This is the first link of a robot's thumb, ring and little fingers. It hangs in a palm slot 7.6 mm wide on a 2 mm pin and bends by up to 86°; 32 mm below that pin it carries the next link, whose tongue is 7 mm wide and up to 15.2 mm across, on a second 2 mm pin, and which bends by up to 92°. A 0.5 mm tendon on the palm side pulls with at most 34 N to shut the finger, and a 1.5 mm elastic cord along the back opens it. The cord is knotted 16 mm above the first pin and about 13 mm below the second, and the second joint should bend slightly more than the first; 300 links a year, used indoors.

Slots, channels and pockets cross each other inside a link no thicker than a finger. Sintering in PA12 makes them all at once, where a mould would need several slides.

The body tapers from 16.4 to 15.2 mm. At the root is a 7 mm tongue with a 2.4 mm hole, which turns freely on its pin. At the tip is a fork with a 7.6 mm slot and 2 mm holes, which grip theirs. Even at twice the tendon's pull, the pin presses on the tongue with only about 5 MPa.

A channel 2 mm wide guides tendon and cord, and runs round the root's 7 mm core. The cord is knotted in a 4.2 mm pocket, 13.5 mm below the first pin. In the two fingers that gives the joints cord spans of 29.5 and 31.5 mm, so the second bends 7 % more than the first.

Relief at the fork allows 105°, so the links don't meet at 92°. The back of the fork is opened for 5 mm, so that its wall ends blunt.

The part in CadQuery (millimetres):

```python
"""Short phalanx."""

import math
import cadquery as cq

LAND = 0.8  # a sintered wall that runs out ends so thick
FINGER_R, FLEX, TONGUE, FINGER_PIN = (8.2, 7.6), (86, 105), 7, 2
KNUCKLE_LIP = 5
KNOT = 13.5
KNOT_D = 4.2


def sin(degrees):
    return math.sin(math.radians(degrees))


def cos(degrees):
    return math.cos(math.radians(degrees))


def rod(d, x0, x1, z):
    """A cylinder along x."""
    return cq.Workplane("YZ", origin=(x0, 0, z)).circle(d / 2).extrude(x1 - x0)


def block(x0, x1, y0, y1, z0, z1):
    return cq.Workplane(origin=(x0, y0, z0)).box(x1 - x0, y1 - y0, z1 - z0, centered=False)


def knuckle_relief(z, way, flex, r):
    """What a link leaves free at a joint, outside the knuckle's disc: the next link's room, up to the plane that halves the angle at full bend. way: 1 if the link lies above the joint."""
    a = (180 - flex) / 2
    room = [
        (-40 * sin(a), z + way * (40 * cos(a) + 0.3 / sin(a))),
        (0, z + way * 0.3 / sin(a)),
        (0, z + way * 0.3),
        (30, z + way * 0.3),
        (30, z - way * 40),
        (-40, z - way * 40),
    ]
    return cq.Workplane("YZ").polyline(room).close().extrude(20, both=True).cut(rod(2 * r + 0.2, -21, 21, z))


def capsule(r0, r1, length):
    """Two balls, at the origin and length below it, and the cone that touches both."""
    s = (r0 - r1) / length
    c = math.sqrt(1 - s * s)
    return (
        cq.Workplane("YZ")
        .moveTo(0, r0)
        .threePointArc((-r0 * cos(45), r0 * sin(45)), (-r0 * c, -r0 * s))
        .lineTo(-r1 * c, -length - r1 * s)
        .threePointArc((-r1 * cos(45), -length - r1 * sin(45)), (0, -length - r1))
        .close()
        .revolve(360, (0, 0, 0), (0, 1, 0))
    )


length, (r0, r1) = 32, FINGER_R
fork = TONGUE / 2 + 0.3

cord_slot = (
    block(-1, 1, -r1 + 2, r1 - 2, -length - r1, 0)
    .union(rod(2 * r0 + 2, -1, 1, 0))
    .cut(rod(7, -2, 2, 0))
)

# pocket for the knot
knot_pocket = cq.Workplane("XZ", origin=(0, 1.5, -KNOT)).circle(KNOT_D / 2).extrude(-10.5)

link = (
    capsule(r0, r1, length)
    # the upper joint's tongue
    .cut(knuckle_relief(0, -1, FLEX[0], r0))
    .cut(rod(2 * r0 + 1.2, TONGUE / 2, 12, 0))
    .cut(rod(2 * r0 + 1.2, -12, -TONGUE / 2, 0))
    .cut(cord_slot)
    .cut(block(-1, 1, r1 - 2, 12, -KNUCKLE_LIP - LAND, 0))
    # the lower joint's fork
    .cut(knuckle_relief(-length, 1, FLEX[1], r1))
    .cut(rod(2 * r1 + 0.8, -fork, fork, -length))
    .cut(rod(FINGER_PIN, -12, 12, -length))
    # opens the back of the fork, so that the wall behind the tongue ends blunt
    .cut(block(-fork, fork, 0, 12, -length, -length + KNUCKLE_LIP))
    .cut(knot_pocket)
    .cut(rod(FINGER_PIN + 0.4, -12, 12, 0))
)

result = link
```
